- Job: distribute compressed air from one supply hose to seven valves, and pass the rest on to a second manifold.
- Datum: the top of the carrying beam, z 0; x to the rear, y across. M4 threads in the beam at (−12.5, −36) and (−12.5, 60).
- A steel bar 50 wide, centred on y 0, crosses underneath and stands 5 mm above z 0.
- Valves: 22 mm across, 26 long, on a hollow M5 stud 4 long that takes the supply. Each returns its outlet in a ring groove of 7 mm radius. The last one needs two hose outlets.
- Hoses: G1/8 for supply and onward flow, M5 for outlets.
- The face at x −17 stops a 3 kg carriage at 150 mm/s through two stuck-on buffers, and holds an M5 × 0.5 proximity switch at y −12, z 10.3.
- 6 to 7 bar gauge, 5.7 l/s of free air. Room with 14 mm elbows: y −75 to 126.
- Quantity: one a year.

Seven valves 22 mm across fit at a pitch of 24 mm, which makes the block 168 mm long. I mill it from 6061 bar and drill all the passages, so that there are no internal seals. Black anodising protects it.

One 8.8 mm gallery runs the whole length. It is drilled from both ends and meets inside, and each end takes a G1/8 thread. At 6 bar gauge, which is 7 bar absolute, 5.7 l/s shrinks to 0.8 l/s, which flows at 13 m/s.

Threaded holes for the valve studs enter the gallery from the rear face. A 2 mm hole above each stud leads the valve's ring groove to an M5 outlet on top. The last of these holes runs on, over the gallery, to a second outlet.

A notch 51 mm wide and 5.3 mm high clears the steel bar. The switch's hole passes between notch and gallery, with 1.5 mm of wall to the gallery.

The model, in CadQuery:

```python
"""Tail manifold."""

import math
import cadquery as cq

WAYS = {"+X": (1, 0, 0), "-X": (-1, 0, 0), "+Y": (0, 1, 0), "-Y": (0, -1, 0), "+Z": (0, 0, 1), "-Z": (0, 0, -1)}
DRILL_POINT = 140


class Thread:
    def __init__(self, d, pitch, core):
        self.d = d
        self.pitch = pitch
        self.core = core  # tap drill


M4 = Thread(4, 0.7, 3.3)
M5 = Thread(5, 0.8, 4.2)
M5_FINE = Thread(5, 0.5, 4.5)
G_EIGHTH = Thread(9.728, 0.907, 8.8)  # ISO 228 G1/8
CLEAR = {M4: 4.5, M5: 5.5}


class Holes:
    """Like holes, drilled from one side of a piece."""

    def __init__(self, name, face, at, size, depth, tapped=0, through=False):
        self.name = name
        self.face = face
        self.at = at  # their mouths
        self.size = size  # a diameter or a Thread
        self.depth = depth  # at the full diameter
        self.tapped = tapped  # depth of a thread that ends before the hole does
        self.through = through


TAIL_X = 267
VALVE_PITCH = 24
VALVE_OUTLET = 7
SPINE_W = 50
SPINE_H = 19
SPINE_Z = 44
SPINE_TOP = SPINE_Z + SPINE_H
STOP_X = 250  # the manifolds' faces, which carry the buffers
OUTLET_INSET = 4.5
TAIL_TOP = 58
RAIL_BLOCK_X, RAIL_BLOCK_Y, RAIL_BLOCK_H = (STOP_X - TAIL_X, 10), (-60, 108), 32
NOTCH_W, NOTCH_H = SPINE_W + 1, SPINE_TOP - TAIL_TOP + 0.3
GALLERY_X, GALLERY_Z, GALLERY_MEET, TAIL_SWITCH = -3, 19, 32, (-12, 10.3)
STATIONS = [RAIL_BLOCK_Y[0] + VALVE_PITCH * (k + 0.5) for k in range(7)]
TAIL_FIXING = [(-12.5, y) for y in (-36, 60)]
TAIL_OUTLETS = [(RAIL_BLOCK_X[1] - OUTLET_INSET, y, RAIL_BLOCK_H) for y in STATIONS]
TAIL_BRANCH = (-10, STATIONS[-1], RAIL_BLOCK_H)  # the last valve's second outlet
TAIL_MANIFOLD_HOLES = [
    *[Holes("Gallery", face, [(GALLERY_X, y, GALLERY_Z)], G_EIGHTH, abs(GALLERY_MEET - y) + 0.5, tapped=8) for face, y in zip(("-Y", "+Y"), RAIL_BLOCK_Y)],
    Holes("Outlets", "+Z", TAIL_OUTLETS + [TAIL_BRANCH], M5, RAIL_BLOCK_H - GALLERY_Z - VALVE_OUTLET + 1.5, tapped=5.5),
    Holes("Beam screws", "-Z", [(x, y, 0) for x, y in TAIL_FIXING], CLEAR[M4], RAIL_BLOCK_H, through=True),
    Holes("Valve studs", "+X", [(RAIL_BLOCK_X[1], y, GALLERY_Z) for y in STATIONS], M5, RAIL_BLOCK_X[1] - GALLERY_X - 2, tapped=6),
    Holes("Valve outlets", "+X", [(RAIL_BLOCK_X[1], y, GALLERY_Z + VALVE_OUTLET) for y in STATIONS[:-1]], 2, OUTLET_INSET),
    Holes("Branch", "+X", [(RAIL_BLOCK_X[1], STATIONS[-1], GALLERY_Z + VALVE_OUTLET)], 2, RAIL_BLOCK_X[1] - TAIL_BRANCH[0] - 1),
    Holes("Home switch relief", "+X", [(RAIL_BLOCK_X[1], *TAIL_SWITCH)], CLEAR[M5], RAIL_BLOCK_X[1] - RAIL_BLOCK_X[0] - 10),
    Holes("Home switch", "-X", [(RAIL_BLOCK_X[0], *TAIL_SWITCH)], M5_FINE, 10, through=True)]


def on(point, face="+Z"):
    """A place whose z stands out of a face."""
    return cq.Plane(origin=point, normal=WAYS[face]).location


def hole_shape(row):
    """One hole of a row, going down from z = 0."""
    thread = isinstance(row.size, Thread)
    r, core = (row.size.d / 2, row.size.core / 2) if thread else (row.size / 2, row.size / 2)
    points = [(0, 0), (r, 0)]
    points += [(r, -row.tapped), (core, -row.tapped), (core, -row.depth)] if row.tapped else [(r, -row.depth)]
    point = 0 if row.through else core / math.tan(math.radians(DRILL_POINT / 2))
    points.append((0, -row.depth - point))
    return cq.Workplane("XZ").polyline(points).close().revolve(360, (0, 0, 0), (0, 1, 0)).val()


def drill(body, rows):
    for row in rows:
        shape = hole_shape(row)
        for p in row.at:
            body = body.cut(shape.moved(on(p, row.face)))
    return body


length = RAIL_BLOCK_X[1] - RAIL_BLOCK_X[0]
manifold = (
    cq.Workplane("XY")
    .box(length, RAIL_BLOCK_Y[1] - RAIL_BLOCK_Y[0], RAIL_BLOCK_H, centered=False)
    .translate((RAIL_BLOCK_X[0], RAIL_BLOCK_Y[0], 0))
)
notch = (
    cq.Workplane("XY")
    .box(length, NOTCH_W, NOTCH_H, centered=(False, True, False))
    .translate((RAIL_BLOCK_X[0], 0, 0))
)

result = drill(manifold.cut(notch), TAIL_MANIFOLD_HOLES)
```
